A sensor arm slides by hand along a slotted beam on a rail trolley, and two studs under its plate must guide it and keep it from tipping off. The beam's slot is 10 mm wide between lips 4.5 mm thick; below them it is 20 mm wide and 9 mm deep. The plate, 6.35 mm thick, lies on a 1.5 mm sliding sheet on the beam's top, which reaches 20 mm to either side of the slot's middle. An M6 × 16 screw comes down through the plate into each stud. Loaded, the arm weighs 24 N, with its centre 180 mm to one side of the slot. Dust and rain get in. Twelve studs a year.

The arm tips over the sheet's edge, so the studs hold 24 × 160 / 20 = 190 N between them, and one may take nearly all of it. They also rub whenever the arm is moved, with no grease in a dusty slot. Acetal slides dry on anodised aluminium and doesn't rust, and a dozen a year are quickly turned from bar.

The neck is 9.7 mm across, which leaves 0.3 mm in the slot. It is 6.3 mm long: sheet, lip and 0.3 mm of play, so the screw can be fully tightened and the arm still slides.

The head is 16 mm wide and 5.5 thick. About 52 mm² of it lies under the lips, at 3.7 MPa on average. The M6 thread goes right through, and the screw reaches 3.3 mm past the neck into the head, so the thin neck doesn't carry the pull alone. The bottom edge has a small chamfer.

CAD program (CadQuery, mm):

```python
"""Guide stud. Screwed tight under the arm plate; its head runs under the lips of the head beam."""

import cadquery as cq

LIP = 4.5
LEAD_IN = 0.5
GUIDE_D, GUIDE_T, GUIDE_NECK, GUIDE_PLAY, GUIDE_THREAD = 16, 5.5, 9.7, 0.3, 6
GLIDER_T = 1.5

neck = GLIDER_T + LIP + GUIDE_PLAY
result = (
    cq.Workplane("XY")
    .circle(GUIDE_NECK / 2)
    .extrude(-neck)
    .faces("<Z")
    .workplane()
    .circle(GUIDE_D / 2)
    .extrude(GUIDE_T)
    .faces("<Z")
    .edges()
    .chamfer(LEAD_IN)
    .faces("<Z")
    .workplane()
    .hole(GUIDE_THREAD)
)
```
